Two energy chains lie one behind the other on top of a gantry's cross beam, and roll as two carriages move. Each needs a bed that keeps it from wandering sideways.

Requirements, along the beam from its middle:
- The beam's top is 80 mm wide, free from -1,570 to +1,570 mm, with 8 mm slots at ±20 mm from its centreline.
- The chains are 74 mm wide and 30 mm high.
- The first sweeps from -1,510 to -1,020 mm; the second from -350 to +680 mm.
- Their fixed ends are held by pairs of M5 screws into the slots, at -1,040 and +660 mm.
- The chains move at 100 mm/s and weigh a few kilograms with their lines.
- One drawing should serve both places.
- Dusty hall; 60 a year, two for each gantry.

A channel bent from 2 mm DC01 does the job with two bends. Inside it is 80 mm wide, which leaves the chain 3 mm on each side. The sides stand 24 mm high, enough to guide the links while the chain's top stays free.

At 1,130 mm long, two troughs butt together from -1,530 to +730 mm and cover both sweeps. To make them one part, each has both pairs of 5.5 mm holes for a chain end, 490 and 1,060 mm from its start; one pair stays unused.

Each trough is held by two screws in 9 mm holes, one over each slot. They sit 15 mm from the ends, where neither chain lies down on their heads. The holes are laser-cut before bending.

The model, in CadQuery:

```python
"""Chain trough."""

import cadquery as cq

GRID = 40
SLOT = GRID / 2
CLEAR = {3: 3.4, 4: 4.5, 5: 5.5, 6: 6.6, 8: 9, 12: 14}
BEAM_Y = {"near": -1200, "far": -360}
SHEET_T = 2
Y_LOOP_Y = {"near": -160, "far": 130}
Y_CHAIN_RUN = {"near": 300, "far": 870}
TONGUE_L = 40
TROUGH_FRONT, TROUGH_L, TROUGH_W, TROUGH_LIP = -1530, 1130, 84, 24
BOTH = (-1, 1)

Y_CHAIN_END = {side: BEAM_Y[side] + Y_LOOP_Y[side] + Y_CHAIN_RUN[side] + TONGUE_L / 2 for side in BEAM_Y}
TROUGH_Y = {side: TROUGH_FRONT + k * TROUGH_L for k, side in enumerate(BEAM_Y)}
TROUGH_SCREWS = [(-SLOT, 15), (SLOT, TROUGH_L - 15)]


def make_chain_trough():
    """Two lie end to end on the end cross beam, one for each Y chain; each has the holes for both.
    y = 0 is the trough's start, not the beam's middle; x = 0 is the beam's centreline, z = 0 its top."""
    channel = (
        cq.Workplane("XY", origin=(0, 0, SHEET_T))
        .box(TROUGH_W - 2 * SHEET_T, TROUGH_L, TROUGH_LIP - SHEET_T, centered=(True, False, False))
        .edges("|Y and <Z")
        .fillet(SHEET_T)
    )
    return (
        cq.Workplane("XY")
        .box(TROUGH_W, TROUGH_L, TROUGH_LIP, centered=(True, False, False))
        .edges("|Y and <Z")
        .fillet(2 * SHEET_T)
        .cut(channel)
        .copyWorkplane(cq.Workplane("XY", origin=(0, 0, SHEET_T)))
        .pushPoints(TROUGH_SCREWS)
        .hole(CLEAR[8], SHEET_T)
        .pushPoints([(s * SLOT, y - TROUGH_Y[side]) for s in BOTH for side, y in Y_CHAIN_END.items()])
        .hole(CLEAR[5], SHEET_T)
    )


result = make_chain_trough()
```
